The open bottom of a drone's motor pod, a tube of 66.4 mm bore with a 0.8 mm wall, needs a closure that keeps spray off the electronics above, lets the pod breathe and drain, and holds a lamp board. Taking the tube's lower rim and axis as datum, eight 3 mm vents and three 2.4 mm screw holes (at 55°, -55° and 180°) are centred 3.4 mm up in the wall, and the board, 20 mm wide, 36 mm tall and 1.6 mm thick, stands upright with its inner face 23 mm from the axis towards 0° and its lower edge 12.5 mm up. Loads are only vibration and handling, and the yearly need is 600.

At 600 a year a small mould pays. The material is PBT, which takes thread-forming screws and hardly swells in damp air. Everything stands up from a 1.5 mm floor with 0.7° of draft, so the mould opens straight.

The floor lies just below the vents, so water can run out through them. A 1 mm baffle ring at 25.7 mm radius stands behind them and stops spray from going straight in. Three 3 mm drains inside the ring empty what still gets past.

Three bosses take the screws. Their 1.8 mm pilot holes run radially and would need slides in the mould, so they are drilled afterwards.

Two posts rise to 20.5 mm, and their slots take the lowest 8 mm of the lamp board. With the draft they are 0.1 mm wider than the board at the bottom and 0.3 mm at the top, so they only locate it, and it is glued in. The rim is 66.1 mm across, 0.3 mm less than the bore. In PA6 that would be too little: from dry to normal air it grows by about 0.6%, which is 0.4 mm here, and by more when wet, so the cap would jam in the pod. PBT grows by less than 0.1 mm, which leaves at least 0.2 mm for heat and the moulding's tolerance. A flat on the rim takes the gate, so its stub can't touch the pod.

CAD program (CadQuery, mm):

```python
"""Pod cap."""

from math import cos, radians, sin, tan
import cadquery as cq

DRAFT = 0.7  # degrees
POD_D = 68
POD_WALL = 0.8
POD_BORE = POD_D - 2 * POD_WALL
VENT_Z = 3.4
CAP_SCREW_ANGLES = (55, -55, 180)
CAP_PILOT = 1.8
CAP_H = 6.2
CAP_FLOOR = 1.5
CAP_PLAY = 0.3  # for PBT: PA6 would swell and jam
CAP_FLAT_Y = 32.2  # a flat on the rim keeps the gate's stub off the pod
BAFFLE_R, BAFFLE_T, DRAIN_D, DRAIN_R = 25.7, 1, 3, 20
LAMP, LAMP_X, LAMP_Z, LAMP_GRIP = (20, 36, 1.6), 23, 12.5, 8


def half_section(points):
    """For a revolve about z, from (diameter, z) corners."""
    return cq.Workplane("XZ").polyline([(d / 2, z) for d, z in points]).close()


def about_z(shape, angle):
    return shape.rotate((0, 0, 0), (0, 0, 1), angle)


CAP_D, CAP_PILOT_L = POD_BORE - CAP_PLAY, 13


def cap_moulding():
    """The cap as it leaves the mould. Its floor lies below the pod's vents, which air and drain the pod; a baffle stands behind them."""
    slope, rise = 2 * tan(radians(DRAFT)), CAP_H - CAP_FLOOR
    cap = half_section(
        [(0, 0), (CAP_D - slope * CAP_FLOOR, 0), (CAP_D, CAP_FLOOR), (0, CAP_FLOOR)]
    ).revolve(360, (0, 0), (0, 1))
    flat = cq.Plane(
        origin=(0, CAP_FLAT_Y, CAP_FLOOR),
        xDir=(1, 0, 0),
        normal=(0, cos(radians(DRAFT)), -sin(radians(DRAFT))),
    )
    cap = cap.cut(cq.Workplane(flat).rect(POD_D, POD_D).extrude(5))
    baffle = half_section(
        [
            (2 * BAFFLE_R + s * (BAFFLE_T - slope * h), CAP_FLOOR + h)
            for s, h in ((-1, 0), (1, 0), (1, rise - 1), (-1, rise - 1))
        ]
    ).revolve(360, (0, 0), (0, 1))
    cap = cap.union(baffle)

    # screw bosses
    boss = (
        cq.Workplane("XY", origin=(0, 0, CAP_FLOOR))
        .center(CAP_D / 2 - 4.7, 0)
        .rect(9, 4.6)
        .extrude(rise, taper=DRAFT)
    )
    for a in CAP_SCREW_ANGLES:
        cap = cap.union(about_z(boss, a))

    # the lamp board's two slotted posts
    lamp_mid = LAMP_X + LAMP[2] / 2
    posts = (
        cq.Workplane("XY", origin=(0, 0, CAP_FLOOR))
        .pushPoints([(lamp_mid, s * (LAMP[0] / 2 - 0.2)) for s in (1, -1)])
        .rect(5.2, 3.8)
        .extrude(LAMP_Z + LAMP_GRIP - CAP_FLOOR, taper=DRAFT)
    )
    slot_x, slot_y = LAMP[2] + 0.1, LAMP[0] + 0.1
    slot = (
        cq.Workplane("XY", origin=(lamp_mid, 0, LAMP_Z))
        .rect(slot_x, slot_y)
        .workplane(offset=LAMP_Z)
        .rect(slot_x + slope * LAMP_Z, slot_y + slope * LAMP_Z)
        .loft(ruled=True)
    )
    cap = cap.union(posts).cut(slot)

    # drains inside the baffle
    drains = (
        cq.Workplane("XY")
        .polarArray(DRAIN_R, 0, 360, 3)
        .circle(DRAIN_D / 2)
        .extrude(CAP_FLOOR)
    )
    return cap.cut(drains)


cap = cap_moulding()
pilot = (
    cq.Workplane("YZ", origin=(POD_D / 2, 0, VENT_Z))
    .circle(CAP_PILOT / 2)
    .extrude(-CAP_PILOT_L)
)
for a in CAP_SCREW_ANGLES:
    cap = cap.cut(about_z(pilot, a))

result = cap
```
